- One wall of a drone's camera pod; two face each other.
- Datum: middle of the frame's top face; x to the tail, z up. The wall's outer face is 17 mm from the centre plane.
- Floor: 2 mm thick, top at z = 17.2, with 6 mm tabs at x = ±9 and an M3 screw at (0, 16.2). It can carry the wall from x = ±18.5 outward.
- Cross spacers: M3 at (-19.7, 54.4) and (19.5, 63).
- Camera: M2.5 pivot at (-15.4, 35.6), tilting 10 to 48 degrees up. A 2 mm pin, 4.5 mm from the pivot and square below the line of sight, must stop it at 10.
- Antenna plate: tab 7 × 2 mm at (21, 54.8), square to an axis rising 30 degrees rearward.
- Blades sweep 63.5 mm round axes at x = ±67.2, 50.2 mm outside the wall, at z = 23 to 30; their tips pass at z = 26 to 29.
- An action camera on top presses with 6 N.
- 4,000 a year.

All the interfaces lie in one plane, so a flat plate routed from 2 mm phenolic laminate does the job. With every cut going right through, the same plate serves left and right.

Its shoulders rest on the floor at z = 17.2, and a skirt reaches down to 13 to hold the tab slots and the screw. The rear edge is hollow where the blades pass and clears their tips by 3.1 mm. The top dips to a notch that seats the action camera.

An arc slot 2.4 mm wide lets the pin travel and ends it at 10 degrees. It runs 3 degrees past the highest tilt, so that the pin does not stop the camera there.

The antenna's slot is 2.2 mm wide, an easy fit for the 2 mm tab; epoxy can fill the play on one side. Four windows take out weight and leave ribs between the fixing points.

CAD program (CadQuery, mm):

```python
"""Side plate. Lies flat: y is the height over the frame's top face, the brief's z."""

from math import cos, degrees, radians, sin, tan
import cadquery as cq

M3_CLEAR = 3.2
FILM_T = 0.2
POWER_T = 1
POWER_TOP = FILM_T + POWER_T
POD_T = 2
POST_L = 14
FLOOR_Z = POWER_TOP + POST_L
FLOOR_TOP, FLOOR_MID = FLOOR_Z + POD_T, FLOOR_Z + POD_T / 2
SKIRT = 18.3
SKIRT_Z = 13
TAB_X = 9
TAB_W = 6
PLAY = 0.2
RELIEF_R = 0.55  # lets a 1 mm cutter clear an inside corner
SPACERS = ((-19.7, 54.4), (19.5, 63))
SPARE_HOLE = (8.3, 39.6)
PIVOT, PIVOT_HOLE = (-15.4, 35.6), 2.6
TILT_MIN = 10
TILT_MAX = 48
PIN_AT, PIN_SLOT_W, PIN_OVERRUN = 4.5, 2.4, 3  # the slot runs on past the highest tilt, where the lens meets the front spacer
PIN_D = 2
MAST, MAST_ANGLE = (21, 54.8), 30
MAST_TAB_W = 7
SIDE_OUTLINE = ((-SKIRT, SKIRT_Z, 2), (SKIRT, SKIRT_Z, 2), (SKIRT, FLOOR_TOP, 0), (24.5, FLOOR_TOP, 0), (22.8, 31, 50), (27.6, 62.8, 2),
                (18.7, 68.2, 3.7), (6.5, 45.8, 1.1), (-22, 61.7, 22), (-33.5, 61.2, 7), (-38, 54.5, 5), (-26.5, 40.3, 40), (-19.2, 26.8, 6),
                (-23.9, 20.3, 3), (-24.5, FLOOR_TOP, 0), (-SKIRT, FLOOR_TOP, 0))
SIDE_WINDOWS = (((-32.6, 56.4, 1.1), (-22.5, 56.2, 1.1), (-22.9, 51, 8), (-24, 45, 1.1)),
                ((-15.5, 54, 4), (1.8, 44.8, 4.5), (-1.8, 34, 5), (-9.6, 34.6, 3), (-11, 40.8, 4), (-16.3, 41, 2), (-21, 47.5, 5)),
                ((14.3, 51.9, 2.5), (21, 51.4, 4.3), (20.2, 30.7, 3.9), (11.2, 30.7, 3.3), (14.7, 40.3, 5), (10.7, 45.4, 1.5)),
                ((-13.6, 21.3, 2.3), (17.2, 21.3, 2.3), (17.2, 26, 2.3), (1.8, 30, 45), (-13.6, 26, 2.3)))


def rounded(corners):
    """A plate from corners (x, y, radius)."""
    points = [cq.Vector(x, y, 0) for x, y, _ in corners]
    path = cq.Workplane("XY")
    for k, (point, (_, _, r)) in enumerate(zip(points, corners)):
        back, on = (points[k - 1] - point).normalized(), (points[(k + 1) % len(points)] - point).normalized()
        half = back.getAngle(on) / 2
        start, end = point + back * (r / tan(half)), point + on * (r / tan(half))
        middle = point + (back + on).normalized() * (r * (1 / sin(half) - 1))
        path = path.lineTo(start.x, start.y) if k else path.moveTo(start.x, start.y)
        if r:
            path = path.threePointArc((middle.x, middle.y), (end.x, end.y))
    return path.close().extrude(POD_T)


def slot(width, height):
    """A slot for a square tab, with a relief at each corner."""
    reliefs = cq.Workplane("XY").rarray(width - 2 * RELIEF_R + 0.1, height, 2, 2).circle(RELIEF_R).extrude(POD_T)
    return cq.Workplane("XY").rect(width, height).extrude(POD_T).union(reliefs)


def around_pivot(radius, angle):
    """The point at a radius and an angle in degrees about the pivot."""
    return PIVOT[0] + radius * cos(radians(angle)), PIVOT[1] + radius * sin(radians(angle))


floor_slot = slot(TAB_W + PLAY, POD_T + PLAY)
mast_slot = (
    cq.Workplane("XY")
    .rect(MAST_TAB_W + 2 * RELIEF_R, POD_T + PLAY)  # epoxy fills the play in the right plate, so that the antenna does not rock
    .extrude(POD_T)
    .edges("|Z")
    .fillet(RELIEF_R)
    .rotate((0, 0, 0), (0, 0, 1), MAST_ANGLE - 90)
    .translate((*MAST, 0))
)

spare = degrees((PIN_SLOT_W - PIN_D) / 2 / PIN_AT)
first, last = 270 - TILT_MAX - PIN_OVERRUN + spare, 270 - TILT_MIN - spare
inner, outer = PIN_AT - PIN_SLOT_W / 2, PIN_AT + PIN_SLOT_W / 2
track = (
    cq.Workplane("XY")
    .moveTo(*around_pivot(inner, first))
    .threePointArc(around_pivot(inner, (first + last) / 2), around_pivot(inner, last))
    .tangentArcPoint(around_pivot(outer, last), relative=False)
    .threePointArc(around_pivot(outer, (first + last) / 2), around_pivot(outer, first))
    .tangentArcPoint(around_pivot(inner, first), relative=False)
    .close()
    .extrude(POD_T)
)

plate = rounded(SIDE_OUTLINE)
for window in SIDE_WINDOWS:
    plate = plate.cut(rounded(window))
for x in (-TAB_X, TAB_X):
    plate = plate.cut(floor_slot.translate((x, FLOOR_MID, 0)))
plate = (
    plate.cut(mast_slot)
    .cut(track)
    .pushPoints([(s * (SKIRT + 0.7 * RELIEF_R), FLOOR_TOP - 0.7 * RELIEF_R) for s in (1, -1)])
    .circle(RELIEF_R)
    .cutBlind(POD_T)
    .pushPoints([*SPACERS, SPARE_HOLE, (0, FLOOR_MID)])
    .circle(M3_CLEAR / 2)
    .cutBlind(POD_T)
    .pushPoints([PIVOT])
    .circle(PIVOT_HOLE / 2)
    .cutBlind(POD_T)
)

result = plate
```
